- What the fingers hold to turn the lead screw of a small set-up slide.
- Screw end: plain, 5 mm diameter, with a flat 0.5 deep and 4 long, centred 3 mm from its tip.
- Torque: about 32 N mm in use, about 100 N mm when wound onto a stop. It must not slip, and must come off again for service.
- Room: the screw's axis is 14 mm above the host's base, and the slide's end face is 21 mm from the tip. Fingers have to get round it.
- Handled daily, in room air, near samples; no coating that wears off.
- Volume: 5,000 a year.

A plain collar is enough: 10 mm across and 6 long, the outer sizes of DIN 705 for a 5 mm shaft. At a 5 mm radius, 32 N mm takes 6.4 N from the fingers. The collar leaves 9 mm to the base below and 15 mm to the slide's end face.

It is turned from stainless 303, which cuts freely and needs no coating. The bore is reamed to 5.05 mm, so that it slides on by hand but does not wobble.

One M2.5 thread runs through the wall at mid-length, 3 mm from the end, and so lies over the middle of the flat. A set screw on a flat turns the shaft positively, leaves no burr on the round, and comes undone with a key. From the flat to the rim there are 5 - 2 = 3 mm, so the screw is an M2.5 x 3, which ends flush; one 4 mm long would stand 1 mm proud under the fingers. The edges of bore and rim have 0.3 mm chamfers, which ease fitting and spare the fingers.

The part in CadQuery (millimetres):

```python
"""Head. A set collar with the outer sizes of DIN 705, 5 x 10 x 6."""

import cadquery as cq

HEAD_D, HEAD_L, HEAD_BORE, HEAD_CHAMFER = 10, 6, 5.05, 0.3
HEAD_SCREW = (2.5, 3, 1.3)  # thread, length, socket; ends flush with the rim

screw_hole = (
    cq.Workplane("YZ", origin=(0, 0, HEAD_L / 2))
    .circle(HEAD_SCREW[0] / 2)
    .extrude(-HEAD_D)
)

result = (
    cq.Workplane("XY")
    .circle(HEAD_D / 2)
    .circle(HEAD_BORE / 2)
    .extrude(HEAD_L)
    .edges("%CIRCLE")
    .chamfer(HEAD_CHAMFER)
    .cut(screw_hole)
)
```
